- Shuts a 9 mm ball into the cup above it, so that it can't fall out when the robot is lifted.
- All heights are from the floor, on which the ball rests.
- Cup: its foot is at 3.4 mm. The wall is 12.93 mm across, with a bead all round, 13.43 mm across from 4.4 to 4.6 mm, which fades out at 5.0 mm.
- The ball has 0.15 mm of play a side in the cup and must roll freely.
- The robot crosses mats 1 mm thick.
- This is the robot's foremost point: 23 N sideways when it meets a wall.
- Goes on once, by a push from below, with no tools or glue. Children must not be able to pull the ball out.

If the ball never has to pass the mouth, the mouth can be stiff and small. So the ball goes into the cup first, and the cap then snaps over the cup's bead. The mouth is 8.2 mm across, 0.4 mm a side less than the ball.

The lip's bore is 13.03 mm, 0.2 mm a side under the bead. Going on, it stretches 0.2/6.5 = 3 %, which nylon takes and springs back from. An inner groove follows the bead with 0.05 mm of play, so the cap isn't left under strain.

The underside is 2 mm above the floor and clears a 1 mm mat. At the mouth's upper edge, 0.4 mm higher, the ball is 8.0 mm across, which leaves 0.1 mm a side while the robot's weight centres it.

Outside, the cap flares to a 15.2 mm rim, which meets the wall and backs up the bead. It thins to 0.4 mm at the top of the lip. The mould parts and feeds at the rim, and the lip strips off the core.

The part in build123d (millimetres):

```python
"""Caster cap. Snaps over the cup's bead and shuts the ball in; the ball never passes its mouth."""

from math import radians, tan
from build123d import *

SHEET = 1.5
DECK_GAP = 23
AXLE_Z = 30
LOWER_Z = AXLE_Z - DECK_GAP / 2 - SHEET
DRAFT = 0.6
EDGE_R = 0.5
LEAD_IN = 0.3
BALL_D, BALL_PLAY, BALL_CATCH = 9, 0.15, 0.4  # play and catch are a side
POST_L = 6
CUP_D, CUP_TOP = 12.8, LOWER_Z - POST_L
CUP_FOOT = 3.4
FLARE_D, FLARE_EDGE, FLARE_TOP, FLARE_LAND = 15.2, (3, 4.6), 6.2, 0.4  # the rim round the ball is a cap of its own
FLARE_FOOT, FLARE_SOLE, MOUTH_LAND = 2, 11, 0.4
BARB, BARB_Z, BARB_LAND, BARB_RISE, CAP_PLAY = 0.25, 4.6, 0.2, 0.4, 0.05  # the bead on the cup, over which the cap snaps
CUP_FOOT_R = CUP_D / 2 + (CUP_TOP - BARB_Z) * tan(radians(DRAFT))


def bead_outline(play=0):
    """The (r, z) corners of the cup's bead, from the foot up: lead-in, land and catch."""
    wall, crest = CUP_FOOT_R + play, CUP_FOOT_R + BARB + play
    return [(wall - LEAD_IN / 2, CUP_FOOT), (crest, BARB_Z - BARB_LAND), (crest, BARB_Z), (wall, BARB_Z + BARB_RISE)]


mouth, lip = BALL_D / 2 - BALL_CATCH, CUP_FOOT_R + CAP_PLAY
with BuildPart() as cap:
    with BuildSketch(Plane.XZ) as section:
        Polygon((mouth, FLARE_FOOT), (FLARE_SOLE / 2, FLARE_FOOT), *[(FLARE_D / 2, z) for z in FLARE_EDGE], (lip + FLARE_LAND, FLARE_TOP), (lip, FLARE_TOP),
                *reversed(bead_outline(CAP_PLAY)), (BALL_D / 2 + BALL_PLAY, CUP_FOOT), (mouth, FLARE_FOOT + MOUTH_LAND), align=None)
        fillet(section.vertices().group_by(Axis.X)[-1], EDGE_R)
    revolve(axis=Axis.Z)

result = cap.part
```
